Please design one plain bearing for two places in a grapple: the jaw pivots and the cylinders' upper ends. The pin is 38.1 mm, ground steel, in both.

At the pivots the housing is a 40 mm thick steel plate with a 45 mm bore. Washers run against both the plate and your part, so it mustn't stand proud. At the cylinders it is a tube 119 mm long with a 45 mm bore, and one bearing goes in at each end.

The worst load is 121 kN, on a jaw pivot, with a boulder at one end of the wide-open jaws; with the boulder in the middle it is 84 kN. The motion is a slow swing of up to 69°. Grease comes from the space behind the bearing and leaves past it, carrying grit out. Eight per grapple, 1,200 a year.

High load, slow swing and gritty grease suit phosphor bronze, which is softer than the pin and wears first. It is turned from tube, with seat and bore in one chucking so that they run true.

The length is 40 mm, flush with the plate. Less its chamfers, 39 mm bears: 121,000 / (38.1 × 39) = 81 MPa at worst, and 57 MPa at 84 kN.

The outside is 45.09 mm, a press fit of 0.09 in the 45 mm seat. That closes the bore by about 0.08, so I turn it to 38.35 and get 38.27 when fitted. This leaves 0.17 mm of play for grease and for slight misalignment of the housings.

A 0.7 mm chamfer outside starts the press fit, and 0.5 mm inside leads the pin in. No grease groove is cut, since grease passes along the play.

The part in OpenSCAD (millimetres):

```openscad
// Bush.

$fn = 96;

BUSH_D = 45.09;
BUSH_BORE = 38.35;
BUSH_L = 40;

// Half section of a turned piece about Z, from points [diameter, z] in rising z.
module section(outside, inside) {
    polygon([
        for (p = outside) [p[0] / 2, p[1]],
        for (i = [len(inside) - 1 : -1 : 0]) [inside[i][0] / 2, inside[i][1]]
    ]);
}

// An outside diameter with a chamfer at each end.
function barrel(d, start, end, c = 1) =
    [[d - 2 * c, start], [d, start + c], [d, end - c], [d - 2 * c, end]];

// A bore with a lead-in at each end.
function bore(d, start, end, c = 0.5) =
    [[d + 2 * c, start], [d, start + c], [d, end - c], [d + 2 * c, end]];

rotate_extrude()
    section(barrel(BUSH_D, 0, BUSH_L, 0.7), bore(BUSH_BORE, 0, BUSH_L));
```
